- An angular block on top of a round, inert display shape beside a helicopter's right flank. It only has to look right.
- Datum: the axis of the round body, which is 140 mm in diameter and runs fore and aft.
- The block sits over the body's upper half.
- Toward the aircraft it reaches out to a flat, upright face, 166 mm from the axis. A thin plate, 180 mm long and 150 high, lies against it with its centre 190 mm up. The plate is 3 mm thick.
- Beyond the plate is the helicopter's skin. It comes nearest at the plate's rear edge, about 169.1 mm from the axis.
- Inert and closed: no cavities, moving parts or wiring.
- Vibration in flight, rain, handling at shows.
- Two a year, as light as possible.

Mass is the only hard demand, so the block is solid cedar. At 0.37 g/cm³ it weighs about 1.3 kg; the same shape in aluminium would weigh over 9. Painted cedar also stands rain well.

The profile is constant over its 130 mm length, so it can be milled half from each end with ordinary cutters. The profile's corners are rounded by 14 mm, which suits a large cutter.

Underneath, a 140.3 mm round seat fits the 140 mm body with 0.15 mm for glue, over an arc long enough that no screws are needed. An arm 60 mm high, from 150 to 210 mm above the axis, reaches out to 156 mm and gives the plate its flat face.

That is 10 mm short of the brief's 166 mm. With the 3 mm plate, an arm of 166 mm comes to 169 mm, which leaves about 0.1 mm to the helicopter's skin, so the plate would rub on it in flight. On the shorter arm the plate comes to 159 mm and clears the skin by 10 mm. The plate's designer is asked to move it 10 mm toward the axis, against this face. The lead engineer is asked to change the brief's 166 mm for the flat face to 156 mm, since with the plate on it a face at 166 mm leaves no room to the skin.

CAD program (CadQuery, mm):

```python
"""Dummy box. The round body's axis is z, which runs forward from the block's rear end; x points toward the aircraft and y up."""

import cadquery as cq

BOND = 0.15

corners = [(-50, 25), (85, 25), (85, 150), (156, 150), (156, 210), (60, 210), (40, 235), (-10, 235), (-50, 170)]  # at x = 156, the plate on the arm clears the helicopter's skin by 10
length = 130

body = cq.Workplane("XY").polyline(corners).close().extrude(length).edges("|Z").fillet(14)
bore = cq.Workplane("XY").circle((140 + 2 * BOND) / 2).extrude(length)

result = body.cut(bore)
```
